In a scissor lift, a crank arm of 25 mm plate pushes up two links, and this piece forms the bearing in the arm's tip, which is rounded to a 42 mm radius. The links straddle the arm, with their inner faces 84 mm apart and centred on it, and share a 40 mm pin. The pin turns through about 45 degrees in two bought flanged bushes, 44 mm outside and 26 mm long with the flange, with flanges 53 mm across and 2 mm thick. At worst, when one scissor holds the whole load, 35 kN acts across the pin, not always shared evenly by the links. The piece is welded to the arm, whose hole is cut to suit. The volume is 48 a year.

If the pin ran in the 25 mm arm alone, uneven links would tilt it and load the bush edges. The boss therefore fills the space between the links: 84 mm, less two 2 mm flanges and 1 mm of play, leaves 79 mm. One bush sits at each end, close to the link it serves. Together they see 35,000 / (2 x 40 x 26) = 17 MPa.

The outside is 60 mm, which backs the 53 mm flanges fully and leaves an 8 mm wall round the 44 mm bore. That is a stock size of drawn bar, so the outside stays as delivered and only needs cutting to length.

S355 welds well to the arm. Welding pulls a bore out of round, so the 44 mm seat is finished afterwards, straight through with a small lead-in at both mouths for pressing in the bushes.

The model, in build123d:

```python
"""Link boss."""

from functools import cache
from build123d import *

ARM_T = 25
BUSH_D = 44
BUSH_WALL = 2
PLAY = 1  # beside each scissor arm, and in all between the links and the bushes' flanges
OUTER_Y, INNER_Y = 240, 183  # middles of the outer and inner scissor arms, from the lift's centreline; the links straddle these too. EN 1570-1: the arms pass each other by 32, and links and pins pass the chassis's side beams by 26 or more
LINK_GAP = OUTER_Y - INNER_Y + ARM_T + 2 * PLAY
BOSS_D = 60
BOSS_L = LINK_GAP - 2 * BUSH_WALL - PLAY
MOUTH = 0.5


def turned(profile):
    """A solid of revolution about z from its (radius, z) corners."""
    with BuildPart() as body:
        with BuildSketch(Plane.XZ):
            Polygon(*profile, align=None)
        revolve(axis=Axis.Z)
    return body.part


def fitted_hole(d, thickness):
    """The room of a bored hole through a plate on z = 0, with a lead-in at both mouths."""
    return turned([(0, 0), (d / 2 + MOUTH, 0), (d / 2, MOUTH), (d / 2, thickness - MOUTH), (d / 2 + MOUTH, thickness), (0, thickness)])


@cache
def make_link_boss():
    with BuildPart() as boss:
        Cylinder(BOSS_D / 2, BOSS_L)
        with Locations((0, 0, -BOSS_L / 2)):
            add(fitted_hole(BUSH_D, BOSS_L), mode=Mode.SUBTRACT)
    return boss.part


result = make_link_boss()
```
